- Two per robot, 6,000 a year: closes the inner side of a drive wheel that has its motor inside, and turns with it. Indoor dust must stay out.
- Datum: z 0 on the drum's rim, positive into the drum, on the wheel's axis.
- Drum: 149 outside, bore 137, eight M3 threads on a 143 circle. Magnets begin at z 4 and pull hard towards the stator, also when the wheel is opened for repair.
- Ball bearing 17 × 35 × 10, from z −4.5 to 5.5, pressed in by its outer ring. It carries 165 N and centres the rotor to a 0.5 mm air gap.
- Encoder ring 46 × 55, from z 0 to 5.5, bonded on.
- Fixed parts: winding from z 2.5 inward, at radii 41 to 57; the motor's sensor board from z 6.5, at radii 19 to 35; the wheel's carrier at z −10.

The bearing must run true to the drum's bore, so the spigot and the bearing seat are turned in one chucking on an A380 die casting. At 6,000 a year the die leaves only these faces, the flange and the screw holes to machine.

The spigot is 136.94 in a 137 bore and 2.5 high; it centres the cover and hinders dust. The plate is 3.5 thick and stays outside z 0, clear of the winding. A 45 mm hub takes the bearing in a 34.98 seat, 10 deep, against a 2.5 mm lip with a 30 mm opening. That leaves 6.5 mm round the 17 mm shaft, where only the bearing's own seals stop dust: it must be a 6003-2RS. The encoder ring goes round the same hub. The hub's back ends at z −7, 3 mm from the fixed carrier.

Eight 3.4 mm holes take the screws. Midway between screws are two M3 threads. Screws driven through them push on the drum's plain rim and part the wheel against the magnets' pull, but only while the cover is held, as its bearing slides on the shaft. So the shaft is first gripped in a vice, with soft jaws against the hub's back. The magnets clear the stator after 26 mm, which takes M3 × 35 screws threaded to the head. The spigot guides the drum for only 2.5 mm of this. Before the screws are turned, two 3 mm rods, 60 long with M3 ends, must go through opposite screw holes into the drum's threads, to keep the magnets off the stator.

CAD program (FreeCAD, mm):

```python
"""Hub cover. The drum's rim, z 0 in the brief, lies at z = -19 here; z points into the drum in both."""

import math
import FreeCAD as App
import Part
from FreeCAD import Vector

CLEAR = {3: 3.4, 4: 4.5, 5: 5.5, 6: 6.6, 8: 9}  # clearance holes, ISO 273
BORE_GRIP = 0.02
DRUM_D = 149
DRUM_BORE = 137
DRUM_RIM = -19
COVER_T, COVER_PCD, COVER_SCREWS = 3.5, 143, 8
INNER_BEARING, INNER_BEARING_Z = (17, 35, 10), -23.5  # 6003


def ring(radius, count, start=0):
    return [(radius * math.cos(a), radius * math.sin(a)) for a in (math.radians(start + 360 * k / count) for k in range(count))]


def polygon(points):
    """A face in the XZ plane from corners (u, v) or (u, v, radius)."""
    places = [Vector(p[0], 0, p[1]) for p in points]
    corners = []
    for i, p in enumerate(points):
        at = places[i]
        if len(p) == 3:
            a = (places[i - 1] - at).normalize()
            b = (places[(i + 1) % len(places)] - at).normalize()
            half = a.getAngle(b) / 2
            reach = p[2] / math.tan(half)
            middle = at + (a + b).normalize() * (p[2] / math.sin(half) - p[2])
            corners.append([at + a * reach, middle, at + b * reach])
        else:
            corners.append([at])
    edges = []
    for corner, following in zip(corners, corners[1:] + corners[:1]):
        if len(corner) == 3:
            edges.append(Part.Arc(*corner).toShape())
        edges.append(Part.LineSegment(corner[-1], following[0]).toShape())
    return Part.Face(Part.Wire(edges))


def turned(profile):
    """A profile (radius, z), revolved about z."""
    return polygon(profile).revolve(Vector(0, 0, 0), Vector(0, 0, 1), 360)


def drill(points, d, reach=100):
    """Through holes along z."""
    return [Part.makeCylinder(d / 2, 2 * reach, Vector(x, y, -reach)) for x, y in points]


COVER_HOLES = ring(COVER_PCD / 2, COVER_SCREWS)
JACK_HOLES = ring(COVER_PCD / 2, 2, 180 / COVER_SCREWS)  # two screws in these threads lift the rotor off against its magnets
COVER_FACE = DRUM_RIM - COVER_T
COVER_HUB = 45
COVER_SPIGOT = 2.5
SPIGOT_PLAY = 0.06
SEAL_D = 30


def cover_profile():
    """The hub cover as turned."""
    seat, top, back, spigot = (INNER_BEARING[1] - BORE_GRIP) / 2, INNER_BEARING_Z + INNER_BEARING[2], INNER_BEARING_Z - 2.5, (DRUM_BORE - SPIGOT_PLAY) / 2
    lead, hub, lip = 0.5, COVER_HUB / 2, DRUM_RIM + COVER_SPIGOT
    return [
        (SEAL_D / 2 + 0.1, back),
        (hub, back),
        (hub + 3, COVER_FACE),
        (DRUM_D / 2 - 0.2, COVER_FACE),
        (DRUM_D / 2, DRUM_RIM),
        (spigot, DRUM_RIM),
        (spigot, lip - lead),
        (spigot - lead, lip),
        (spigot - 3, lip),
        (spigot - 3.3, DRUM_RIM, 1),
        (hub + 0.4, DRUM_RIM, 0.8),
        (hub, top),
        (seat + lead, top),
        (seat, top - lead),
        (seat, INNER_BEARING_Z),
        (SEAL_D / 2, INNER_BEARING_Z),
    ]


def make_hub_cover():
    cover = turned(cover_profile())
    return cover.cut(drill(COVER_HOLES, CLEAR[3]) + drill(JACK_HOLES, 3))


result = make_hub_cover()
Part.show(result)
```
